Two of a quadcopter's four rotors turn anticlockwise, seen from above. They need a three-blade propeller, 9 inches across with 4.5 inches of pitch.

- Shaft: 4.99 mm. It is threaded M5 from 7 to 15.5 mm above the seat.
- Seat: flat, 14 mm across, with radial grooves that grip the hub from below.
- Nut: 5.8 mm high, with an 11.8 mm flange. All of its thread must engage.
- Full thrust is 25 N, at 0.35 N m and 13,700 rpm.
- The next rotor's axis is 256.7 mm away, with a propeller of the same size.
- Pilots break propellers often, so it has to be cheap.
- 10,000 a year, flown down to -10 °C.

A cheap part with twisted blades, wanted by the thousand, is a moulding. I use PA6 with 30% glass, for stiff blades that still bend before they shatter.

The hub is 8 mm high. The nut then ends at 13.8 mm, with its whole thread on the shaft. A hub 16.5 mm across covers the seat. Left solid it would sink as it cools, so nine pockets, 2.6 mm across and 5.5 mm deep, core it from below. The bore is reamed to 5.05 mm after moulding, since 0.06 mm of play is all the balance should bear.

Seen from above, the blades are about 20 mm wide at 35 mm radius and 9 mm at 105 mm. They thin from 3.1 mm near the hub to 1 mm at the tip, where the speed is 1,435 x 0.1143 = 164 m/s. Their edges stay 0.6 mm thick, so that the mould fills. The mould parts along these edges, which meet the hub about 6.6 mm up at the front of each blade and 2.4 mm up at the rear. So the parting line runs round the hub in three waves, and the hub wall curves in from it, up and down, with 1.5 degrees of draft at 2 mm from the line and more beyond. With a level parting line at 5.8 mm, the hub wall above the rear of each blade would lean the wrong way and catch the upper half of the mould by about 0.07 mm. Blade strength is to be proved by spinning.

CAD program (CadQuery, mm):

```python
"""Propeller CCW."""

from math import cos, hypot, radians, sin
import cadquery as cq

SIDES = (1, -1)
PROP_R, BLADES, HUB_D, HUB_H, PROP_BORE = 114.3, 3, 16.5, 8, 5.05
PITCH_LINE, DRAFT, ROOT_R, EDGE_LAND = 5.8, 1.5, 0.5, 0.6  # blunt blade edges
PARTING_Z, PARTING_SWING, FULL_DRAFT_AT = 4.5, 2.4, 2  # the hub's parting line waves about this height; so far from it the wall has its draft
POCKETS, POCKET_AT, POCKET_D, POCKET_DEPTH = 9, 5.4, 2.6, 5.5  # cored from below
BLADE = [(5, 4.8, -4.7, 0.6, 3.8, 3.5, 0.1), (15, 8.3, -8.4, 2.1, 7.4, 3.1, 0.7), (25, 10.1, -9.7, 3.7, 9.6, 2.7, 1.1), (35, 11.1, -9.2, 4.5, 9.4, 2.3, 1.2),
         (45, 11.6, -7.9, 4.6, 7.8, 2.0, 1.2), (55, 11.8, -6.6, 4.5, 6.1, 1.8, 1.1), (65, 11.6, -5.5, 4.4, 4.8, 1.7, 1.0), (75, 11.0, -4.6, 4.2, 3.8, 1.5, 0.8),
         (85, 10.0, -3.8, 4.0, 2.9, 1.4, 0.7), (95, 8.5, -3.1, 3.8, 2.2, 1.3, 0.5), (105, 6.4, -2.6, 3.5, 1.6, 1.1, 0.4), (115, 3.6, -2.2, 3.2, 0.9, 1.0, 0.2)]
BLADE_TIP = [(0, -20), (PROP_R, -20), (PROP_R, 2.2), (PROP_R - 20, 20), (0, 20)]
BLADE_TIP_R = 5  # rounds the third corner


def hub_section(z):
    """The hub's outline at this height: the wall curves in, up and down, from a parting line through the blades' edges."""
    turns = range(60, 421, 10)  # the seam lies between two blades
    rim = []
    for a in turns[:-1]:
        h = z - PARTING_Z - PARTING_SWING * sin(radians(BLADES * a))
        r = HUB_D / 2 - sin(radians(DRAFT)) * h ** 2 / (2 * FULL_DRAFT_AT)
        rim.append(cq.Vector(r * cos(radians(a)), r * sin(radians(a)), z))
    return cq.Wire.assembleEdges([cq.Edge.makeSpline(rim, periodic=True, parameters=list(turns))])


def blade_line(row, s):
    """A point of a section's camber line: s is 0 at the leading edge and 1 at the trailing edge."""
    r, lead, trail, rise, fall, _, camber = row
    return cq.Vector(r, lead + s * (trail - lead), PITCH_LINE + rise - s * fall + 4 * camber * s * (1 - s))


def blade_section(row):
    stations = (0, 0.06, 0.18, 0.35, 0.55, 0.78, 1)
    fullness = (0, 0.45, 0.85, 1, 0.85, 0.48, 0)
    half = [(EDGE_LAND + (row[5] - EDGE_LAND) * f) / 2 for f in fullness]
    back, face = ([blade_line(row, s) + cq.Vector(0, 0, h * side) for s, h in zip(stations, half)] for side in SIDES)
    return cq.Wire.assembleEdges([
        cq.Edge.makeSpline(back, parameters=stations),
        cq.Edge.makeLine(back[-1], face[-1]),
        cq.Edge.makeSpline(face[::-1], parameters=[1 - s for s in stations[::-1]]),
        cq.Edge.makeLine(face[0], back[0]),
    ])


def is_blade_root(edge):
    """The blade roots, without the hub's rims and seam."""
    middle = edge.positionAt(0.5)
    return (edge.geomType() == "BSPLINE" and abs(hypot(middle.x, middle.y) - HUB_D / 2) < 0.4
            and all(0.5 < v.Z < HUB_H - 0.5 for v in edge.Vertices()))


def make_propeller_ccw():
    lean = sin(radians(DRAFT))
    tip = (
        cq.Workplane("XY", origin=(0, 0, -2 * HUB_H))
        .polyline(BLADE_TIP).close().extrude(4 * HUB_H)
        .edges(cq.selectors.NearestToPointSelector((*BLADE_TIP[2], 0))).fillet(BLADE_TIP_R)
    )
    blade = cq.Workplane(obj=cq.Solid.makeLoft([blade_section(row) for row in BLADE])).intersect(tip).val()
    blades = cq.Workplane("XY").polarArray(0, 0, 360, BLADES).eachpoint(lambda loc: blade.moved(loc))

    bore = cq.Workplane("XY").circle(PROP_BORE / 2).extrude(HUB_H)
    pocket = cq.Solid.makeCone(POCKET_D / 2, POCKET_D / 2 - lean * POCKET_DEPTH, POCKET_DEPTH)
    pockets = (
        cq.Workplane("XY")
        .polarArray(POCKET_AT, 180 / POCKETS, 360, POCKETS)
        .eachpoint(lambda loc: pocket.moved(loc))
    )

    return (
        cq.Workplane(obj=cq.Solid.makeLoft([hub_section(z) for z in (-2, 1, 4, 7, 10)]))
        .intersect(cq.Workplane("XY").circle(HUB_D).extrude(HUB_H))  # trims the hub to its height
        .union(blades)
        .edges().filter(is_blade_root).fillet(ROOT_R)
        .cut(bore)
        .cut(pockets)
    )


result = make_propeller_ccw()
```
